- A bright, metallic-looking trim ring round the oval handle cap of a household robot.
- All outlines are two half circles joined by 32 mm straights; radii below are those of the half circles. Height is measured up from the cap base's rim, z = 0.
- Below: the base's flat rim, outer radius 42.4. A centring lip of outer radius 40.4 stands 1.5 mm above it.
- Above: a lid with a skirt of outer radius 36.2 and inner radius 34.6, whose lower edge sits at z = 8.7. The lid latches to the base and can hold this ring down. Its top is at z = 12.5.
- Load: fingers closing round the cap. The lifting pull goes through the base.
- Damp hands and household cleaner.
- Yearly need: 100,000.

The lid can hold the ring down on the base, so the ring needs no fastening of its own. I mould it in ABS, which takes chrome plating well and gives the metallic look at little weight.

The foot is flush with the base at radius 42.4. Its bore of 40.7 leaves 0.3 mm round the foot of the centring lip. From a rounded knee 2 mm up, the outside slopes inward to a narrow top edge at z = 10, which makes the visible bevel. The inside follows the slope, so the wall stays near 1.7 mm and does not sink under the bright surface.

At the top a recess of radius 36.3 takes the lid's skirt with 0.1 mm of play. The shelf under it, 1.2 mm thick, carries the skirt's edge and passes the lid's hold to the ring.

The part in CadQuery (millimetres):

```python
"""Cap band. The cap base's rim, z = 0 in the brief, lies at z = 89.5 here."""

import cadquery as cq

CAP_HALF, CAP_R, CAP_RIM_Z = 16, 42.4, 89.5
BAND_KNEE, BAND_TOP, BAND_WALL = (42.2, 91.5), (37.2, 99.5), 1.7
LID_R = 36.2
LID_SEAT_Z = 98.2


def outline(points, rounds):
    """A closed outline; rounds gives a radius for each corner."""
    sketch = cq.Sketch().polygon([*points, points[0]])
    for (x, y), radius in zip(points, rounds):
        if radius:
            corner = cq.selectors.NearestToPointSelector((x, y, 0))
            sketch = sketch.reset().vertices(corner).fillet(radius)
    return sketch.reset()


def oval(points, half, rounds):
    """A (radius, height) profile carried round two half circles and the straights between them."""
    section = cq.Workplane("XZ", origin=(0, half, 0)).placeSketch(outline(points, rounds))
    end = section.revolve(180, (0, 0, 0), (0, 1, 0), combine=False)
    side = section.extrude(2 * half, combine=False)
    body = end.union(side)
    return body.union(body.rotate((0, 0, 0), (0, 0, 1), 180))


(knee_r, knee_z), (top_r, top_z) = BAND_KNEE, BAND_TOP
band = oval([(CAP_R, CAP_RIM_Z), BAND_KNEE, BAND_TOP, (LID_R + 0.1, top_z), (LID_R + 0.1, LID_SEAT_Z), (LID_R - 1.3, LID_SEAT_Z), (LID_R - 1.3, LID_SEAT_Z - 1.2),
             (top_r - 0.4, LID_SEAT_Z - 1.2), (knee_r - BAND_WALL, knee_z - 0.4), (CAP_R - BAND_WALL, CAP_RIM_Z)], CAP_HALF, [0, 3, 0.4, 0, 0, 0, 0, 0.8, 1, 0])

result = band
```
